The hood of a grain distributor has to come off for repairs and go back dust-tight. This ring forms the joint; one is welded to the dish below, an identical one to the hood, so 240 a year.

Positions from the common axis:
- Dish: 3 mm sheet cone, rising outward at 35°. Its rim ends at 505 mm radius and is welded to the ring's inner edge.
- Hood: 3 mm sheet cone that stands on the ring's outer face at 513 mm radius and leans inward 36°.
- Between the rings lies soft sponge, 3 mm thick, to be squeezed to 2 mm. A steel spacer round each bolt, 24 mm across and 2 mm thick, stops the rings there.
- Load: the whole machine, up to 200 kg, may hang from the hood.
- Room: 1,250 mm across.
- Hand tools only; dust, -20 to 40 °C.

One ring must suit both cones, so its bore is 1,010 mm for the dish, and the hood stands on its face 8 mm further out.

Cutting it from plate would use 14% of a 1,110 mm square. Instead, 50 x 5 mm S235 flat bar is rolled on edge and butt welded, with the weld between two holes. The outside comes to 1,110 mm.

Twenty-four 10 mm holes for M8 bolts, drilled in a jig, lie on a 1,070 mm circle. The number comes from the sponge, not from strength: the holes are 140 mm apart so that the squeeze stays even, while 1,962 N over 24 bolts is only 82 N each.

The bolt circle leaves about 14 mm between the hood's foot and the corners of the bolt heads, and 15 mm of steel outside each hole.

The part in FreeCAD (millimetres):

```python
"""Main flange."""

import math

import FreeCAD as App
import Part
from FreeCAD import Vector

FLANGE_T = 5
RIM_D = 1110
RIM_W = 50
RIM_BOLTS = 24
RIM_PCD = 1070
RIM_HOLE = 10

outer = Part.makeCylinder(RIM_D / 2, FLANGE_T)
inner = Part.makeCylinder(RIM_D / 2 - RIM_W, FLANGE_T + 2, Vector(0, 0, -1))
rim = outer.cut(inner)

holes = []
for i in range(RIM_BOLTS):
    angle = 2 * math.pi * i / RIM_BOLTS
    pos = Vector(RIM_PCD / 2 * math.cos(angle), RIM_PCD / 2 * math.sin(angle), -1)
    holes.append(Part.makeCylinder(RIM_HOLE / 2, FLANGE_T + 2, pos))

result = rim.cut(holes)
Part.show(result)
```
